In a prosthetic hand, a lever turns on a fixed journal and shares one cable's pull among the fingers. Design that journal.

- It stands on a 4 mm aluminium plate and is held by one M3 screw, which passes down through it into a tapped hole.
- The lever's brass hub has a 7.0 mm bore and is 10.5 long. Its lower face must run 1.5 mm above the plate.
- A 9 mm washer under the screw's head keeps the hub on. The hub must stay free when the screw is tight.
- The lever swings 53° at hand speed, many times a day, without regular oiling.
- Worst load, with a bag carried: about 240 N sideways and a tipping moment of 5.1 N m at the plate.
- Sweat and damp get in.
- Thirty a year.

The screw must clamp the journal and never the hub, so the bush is a stepped sleeve 12.3 mm high: 1.5 of flange, 10.5 for the hub and 0.3 of float. The washer lands on the sleeve's end.

The shank is 6.95 mm, which leaves 0.05 in the hub's bore. Stainless 303 turns well and runs well against brass. Its sulphur lets sweat pit it sooner than 304, so the shank and the flange's top and rim are greased when the bush is fitted. The flange's underside and the screw stay dry: with grease under the flange the coefficient falls to about 0.1, and the side load would need 240/0.1 = 2,400 N of clamping, more than the screw gives.

Tipping sets the flange. At 12 mm across it gives the screw a 6 mm lever, so 5.1 N m needs 5,100/6 = 850 N of clamping. The 240 N sideways needs more, because only friction under the flange keeps the bush from shifting in the screw's clearance: at a coefficient of 0.15, 240/0.15 = 1,600 N. An M3 screw gives about 2,000 N when tightened to 1.2 N m. In the shank just above the flange, 4,750 N mm on 31.5 mm³ makes about 150 MPa, below the steel's yield.

The bore is 3.2 mm, close on the screw, because the screw also centres the bush. A 0.3 mm chamfer at the top leads the hub on. The whole piece is turned from bar.

CAD program (build123d, mm):

```python
"""Pivot bush."""

from build123d import *

BUSH_D, BUSH_FLANGE, BUSH_GAP, BUSH_PLAY, BUSH_FLOAT, BUSH_BORE = 7, 12, 1.5, 0.05, 0.3, 3.2
HUB_LONG = 10.5


def turned(*profile):
    """A piece turned about Z from its half section, (radius, z)."""
    with BuildPart() as piece:
        with BuildSketch(Plane.XZ):
            Polygon(*profile, align=None)
        revolve(axis=Axis.Z)
    return piece.part


r, high = (BUSH_D - BUSH_PLAY) / 2, BUSH_GAP + HUB_LONG + BUSH_FLOAT

result = turned((BUSH_BORE / 2, 0), (BUSH_FLANGE / 2, 0), (BUSH_FLANGE / 2, BUSH_GAP), (r, BUSH_GAP), (r, high - 0.3), (r - 0.3, high), (BUSH_BORE / 2, high))
```
